A gear pump's casing has two bolted joints, one at each end, and both need the same flat seal. That makes 1,200 a year for 600 pumps.

Each joint has flat stainless faces 121 mm across, round an 82.5 mm bore whose mouth is chamfered out to 84.5 mm. Eight M8 screws pass through on a 106 mm circle, in 9 mm holes. Bolted up, the faces must stand 0.41 mm apart, because the gap helps to set the position of the head. The liquid may be oil, resin, syrup or a cleaning chemical at up to 80 °C. Pressure is 10 bar, with a test at 15. Nothing may hang into the bore, where a pilot slides in.

PTFE resists the whole list of liquids and is comfortable at 80 °C. Sheet of 0.5 mm squeezed by 0.09 mm gives the 0.41 mm gap. A laser cuts the outline and holes in one go, with no die to pay for.

The inside is 85 mm, just clear of the chamfered mouth, so the pilot can't catch it. The outside is 120 mm, 0.5 mm inside the rim all round. The ring runs outside the screws as well as inside them, so the screws locate it during assembly.

With 9 mm holes on the 106 mm circle, 6 mm of sheet remains between hole and liquid, and 2.5 mm between hole and outer edge. PTFE creeps under load, so the screws should be checked for tightness after the first hot run.

CAD program (OpenSCAD, mm):

```openscad
// Case gasket.

$fn = 192;

GASKET_T = 0.5;
CASE_BORE = 82.5;
MOUTH = 1;
RIM_D = 121;
SCREWS = 8;
SCREW_PCD = 106;
SCREW_HOLE = 9;

eps = 0.01;

module ring(inside, outside, length) {
    linear_extrude(length)
        difference() {
            circle(d = outside);
            circle(d = inside);
        }
}

module gasket() {
    difference() {
        ring(CASE_BORE + 2 * MOUTH + 0.5, RIM_D - 1, GASKET_T);
        for (i = [0 : SCREWS - 1])
            rotate(180 / SCREWS + i * 360 / SCREWS)
                translate([SCREW_PCD / 2, 0, -eps])
                    cylinder(d = SCREW_HOLE, h = GASKET_T + 2 * eps);
    }
}

gasket();
```
